Behind the lower front window of a serving robot sits a depth camera, and the front shell needs a hold at the same place. One bracket is to do both jobs.

Datum: the top of a steel deck plate, on the centre line; the forward direction is called ahead.

- Deck plate: two M4 threaded holes, 25 mm either side of centre.
- Shell: two bosses for 3.5 mm tapping screws, driven from behind, 72 mm either side and 27.7 mm up. Their ends lie 13 mm ahead of the deck plate's holes.
- Camera: it looks level and ahead, centred 45.7 mm up, with its back in the plane of the bosses' ends. It has two M3 ears 68 mm apart and a plug of 10 x 8 mm in the middle of its back.
- Two posts stand 194 mm apart, just behind.
- A shoe may push the shell with 50 N at one boss.
- Dry indoor air. Yearly number: 4,000.

Camera and bosses share one plane, so a single upright sheet with a foot serves both. It is laser-cut from 1.9 mm S235, bent once and zinc-plated, with no tool to pay for.

The upright is 160 mm wide, which puts 8 mm of sheet beyond the centre of each boss screw and passes between the posts. It stands 57.7 mm high. The foot runs 22 mm back and has its two 4.5 mm holes 13 mm behind the front face.

A 50 N push 27.7 mm up gives about 1.4 N m. Even if only the half of the foot next to that boss takes it, that is some 30 MPa, so the sheet could be thinner for strength; at this thickness it holds pressed-in nuts well.

Such nuts take the camera's M3 screws, in 4.2 mm holes 68 mm apart, so that no loose nut has to be held behind the sheet. A window of 14 x 12 mm between them passes the plug. The 4.5 mm holes for the shell's screws leave some play to align the cover.

The part in build123d (millimetres):

```python
"""Apron bracket, in the robot's coordinates: Z counts from the floor, with the deck plate's top at 222.35; ahead is -X, and the plate's two holes lie at X = -165."""

import math
from build123d import *

APRON_WINDOW_Z = 268
SHEET, BEND_R = 1.9, 2
CLINCH = {3: (4.2, 6.3, 1.5), 4: (5.4, 7.9, 2)}  # self-clinching nuts: hole, body, height
CLEAR = {3: 3.4, 4: 4.5, 5: 5.5, 6: 6.6}  # clearance holes, ISO 273
PLATE_Z = 216
PLATE_T = 6.35
PLATE_TOP = PLATE_Z + PLATE_T
APRON_X, APRON_BOSS, APRON_FOOT = -178, (72, 250), (-165, 25)
PLUG_WAY = (14, 12, 1.5)
DEPTH_CAMERA = (60, 17, 12)
EAR_OUT = 4
SIDES = (-1, 1)


def both(points):
    """Each point in plan, left and right."""
    return [(x, s * y) for x, y in points for s in SIDES]


def looking(x, z, tilt):
    """A plane on the centre line that looks forward and tilt degrees up; its y points up."""
    return Plane((x, 0, z), x_dir=(0, -1, 0), z_dir=(-math.cos(math.radians(tilt)), 0, math.sin(math.radians(tilt))))


def peg(plane, d, length, draft=0.5):
    """A round boss or core pin: d across on the plane, growing by the draft along its normal."""
    return Solid.make_cone(d / 2, d / 2 + length * math.tan(math.radians(draft)), length, plane) if draft else Solid.make_cylinder(d / 2, length, plane)


def pad(plane, width, height, radius, length, draft=2):
    """A rounded rectangle on the plane, growing by the draft along its normal."""
    grow = max(length * math.tan(math.radians(draft)), 0)
    with BuildPart() as part:
        with BuildSketch(Plane(plane.offset(length).origin, plane.x_dir, -plane.z_dir) if grow else plane):
            RectangleRounded(width + 2 * grow, height + 2 * grow, radius + grow)
        extrude(amount=length, taper=abs(draft))
    return part.part


def ear_pitch(body):
    return body[0] + 2 * EAR_OUT


def bent(line, width, plane=Plane.XZ, thickness=SHEET, bend_r=BEND_R):
    """A strip of sheet that lies to the left of a line of corners, bent at each."""
    points = [Vector(*p) for p in line]
    lefts = [Vector(0, 0, 1).cross((b - a).normalized()) for a, b in zip(points, points[1:])]
    others = [p + (a + b) * (thickness / (1 + a.dot(b))) for p, a, b in zip(points, lefts[:1] + lefts, lefts + lefts[-1:])]
    with BuildPart() as strip:
        with BuildSketch(plane) as section:
            Polygon(*[(p.X, p.Y) for p in points + others[::-1]], align=None)
            for p, q, a, b in zip(points[1:], others[1:], lefts, lefts[1:]):
                inner, outer = (q, p) if a.cross(b).Z > 0 else (p, q)
                for corner, radius in ((inner, bend_r), (outer, bend_r + thickness)):
                    fillet(section.vertices().sort_by_distance(corner)[0], radius)
        extrude(amount=width / 2, both=True)
    return strip.part


def through(plane, d, spots, thickness=SHEET):
    """Holes through a sheet that lies on either side of a plane."""
    return [peg(Plane(plane.from_local_coords((u, v, -thickness - 0.1)), z_dir=plane.z_dir), d, 2 * thickness + 0.2, 0) for u, v in spots]


def plug_way(seat, thickness=SHEET):
    """The window behind a camera, which passes its plug."""
    return pad(seat.offset(-thickness), *PLUG_WAY, thickness, 0)


def pair(pitch):
    return [(-pitch / 2, 0), (pitch / 2, 0)]


APRON_SEAT = looking(APRON_X, APRON_WINDOW_Z, 0)

with BuildPart() as bracket:
    add(bent([(APRON_X, APRON_WINDOW_Z + 12), (APRON_X, PLATE_TOP), (APRON_FOOT[0] + 9, PLATE_TOP)], 2 * APRON_BOSS[0] + 16))
    add(through(Plane.XY.offset(PLATE_TOP), CLEAR[4], both([APRON_FOOT])), mode=Mode.SUBTRACT)
    add(through(looking(APRON_X, APRON_BOSS[1], 0), CLEAR[4], pair(2 * APRON_BOSS[0])), mode=Mode.SUBTRACT)
    add([*through(APRON_SEAT, CLINCH[3][0], pair(ear_pitch(DEPTH_CAMERA))), plug_way(APRON_SEAT)], mode=Mode.SUBTRACT)

result = bracket.part
```
